Thirteen loose leads share a small bay with an optical encoder at the back of a motor. We need a guard that keeps them off the turning code disc. It should also hold the code wheel near the centre until the shaft's end enters it. 20,000 a year; the air may reach 100 °C.

z = 0 is the top of the encoder board, 1.6 mm thick; the origin is on the shaft's axis.

- Disc: 25.4 mm in diameter, at z = 5.3 to 5.5.
- Wheel hub: 13 mm in diameter, 7.5 mm high. It stands on the board at first and runs 0.5 mm higher. Its bore has a 0.6 mm chamfer. A screw is driven into it from above.
- Reader: a block from x = -20.8 to -8.9, 26.6 mm wide and 10.2 mm high, with a narrower nose.
- Board: two 2 mm holes at 15.6 mm radius, at 110 and 290 degrees.
- Motor cover: flat, at z = 12.9.

The guard is a round hood with a neck, open where the reader stands. It is moulded in PA6-GF30, which keeps its shape at 100 °C. Walls are 1.2 mm with 1 degree of draft, and everything draws along the axis.

The room is 27 mm across at the foot and 6.7 mm high. That leaves about 0.7 mm round the disc and 1.2 mm above it. The opening follows the reader's outline with 0.2 mm of play.

The neck has a bore of 13.9 mm, so the hub can stand at most 0.45 mm off centre. That is within the wheel's 0.6 mm chamfer, and the shaft finds its way in. The wheel's screw is driven through the neck, which also keeps leads away from the hub.

Two pegs of 2.08 mm press into the board's 2 mm holes. The cap is 12.5 mm high, 0.4 mm below the cover. If it works loose, it can't rise far enough for the pegs to leave the board.

The model, in FreeCAD:

```python
"""Encoder cap."""

import math
import FreeCAD as App
import Part
from FreeCAD import Vector

LEAD_IN = 0.3
BOARD_T = 1.6
HOUSING_L = 32
BOSS_TOP = 17.5
READER_NOSE = 8.9
READER_BACK = 20.8
READER_W = 26.6
WHEEL_HUB_D = 13
CAP_IN, CAP_WALL, CAP_ROOM_H, CAP_DRAFT = 13.5, 1.2, 6.7, 1
CAP_NECK_BORE = WHEEL_HUB_D + 0.9
CAP_H = HOUSING_L - BOSS_TOP - BOARD_T - 0.4  # the cover keeps it from lifting
CAP_PLAY = 0.2  # round the reader
CAP_PEG_AT, CAP_PEG_TURN, CAP_FOOT_D = 15.6, 110, 3.6
CAP_PEG_D = 2.08
ORIGIN, UP = Vector(0, 0, 0), Vector(0, 0, 1)


def tan(degrees):
    return math.tan(math.radians(degrees))


def turned(point, degrees):
    c, s = math.cos(math.radians(degrees)), math.sin(math.radians(degrees))
    return point[0] * c - point[1] * s, point[0] * s + point[1] * c


CAP_PEGS = [turned((CAP_PEG_AT, 0), CAP_PEG_TURN + a) for a in (0, 180)]


def section(points):
    """A half section (radius, z), ready to be revolved about z."""
    corners = [Vector(r, 0, z) for r, z in points]
    return Part.Face(Part.makePolygon(corners + corners[:1]))


def reader_outline(play, z):
    """The reader's outline with play round it, widened by the draft at height z."""
    grow = z * tan(CAP_DRAFT)
    slant = play / 2 + grow * tan(22.5)  # the nose has 45 degree flanks
    shoulder, nose, half = play - 11.7 + grow, play - READER_NOSE + grow, READER_W / 2 + play + grow
    side = [(-READER_BACK - play - grow, half), (shoulder, half), (shoulder, 8 + slant), (nose, 5.2 + slant)]
    corners = [Vector(x, -y, z) for x, y in side] + [Vector(x, y, z) for x, y in side[::-1]]
    return Part.makePolygon(corners + corners[:1])


def cap_profile(wall):
    """A half section of the room in the encoder cap, or, with a wall, of its outside."""
    lean, roof, neck = tan(CAP_DRAFT), CAP_ROOM_H + wall, CAP_NECK_BORE / 2 + wall
    return [(0, 0), (CAP_IN + wall, 0), (CAP_IN + wall - roof * lean, roof), (neck + LEAD_IN, roof), (neck, roof + LEAD_IN), (neck - (CAP_H - roof) * lean, CAP_H), (0, CAP_H)]


def cap_body(wall, radius):
    """The revolved profile, with the outer edge of its roof rounded."""
    body = section(cap_profile(wall)).revolve(ORIGIN, UP, 360)
    roof = CAP_ROOM_H + wall
    rims = [e for e in body.Edges if abs(e.CenterOfMass.z - roof) < 0.01]
    return body.makeFillet(radius, [max(rims, key=lambda e: e.Length)])


def cap_foot():
    """A drafted foot along y, with a round end about the peg."""
    low = CAP_FOOT_D / 2
    high = low - CAP_WALL * tan(CAP_DRAFT)
    start = CAP_PEG_AT - CAP_FOOT_D
    corners = [Vector(-low, start, 0), Vector(low, start, 0), Vector(high, start, CAP_WALL), Vector(-high, start, CAP_WALL)]
    bar = Part.Face(Part.makePolygon(corners + corners[:1])).extrude(Vector(0, CAP_FOOT_D, 0))
    end = Part.makeCone(low, high, CAP_WALL, Vector(0, CAP_PEG_AT, 0), UP, 180)
    return bar.fuse(end)


foot = cap_foot()
feet = [foot.rotated(ORIGIN, UP, CAP_PEG_TURN - 90 + a) for a in (0, 180)]
cap = cap_body(CAP_WALL, 1.5 * CAP_WALL).multiFuse(feet).removeSplitter()
cap = cap.cut(cap_body(0, CAP_WALL / 2))
reader = Part.makeLoft([reader_outline(CAP_PLAY, 0), reader_outline(CAP_PLAY, CAP_H)], True, True)
cap = cap.cut(reader)

peg_h = BOARD_T + LEAD_IN
pegs = [Part.makeCylinder(CAP_PEG_D / 2, peg_h, Vector(x, y, -peg_h)) for x, y in CAP_PEGS]
cap = cap.multiFuse(pegs).removeSplitter()
cap = cap.makeChamfer(LEAD_IN, [e for e in cap.Edges if e.CenterOfMass.z < 0.01 - peg_h])

result = cap
Part.show(result)
```
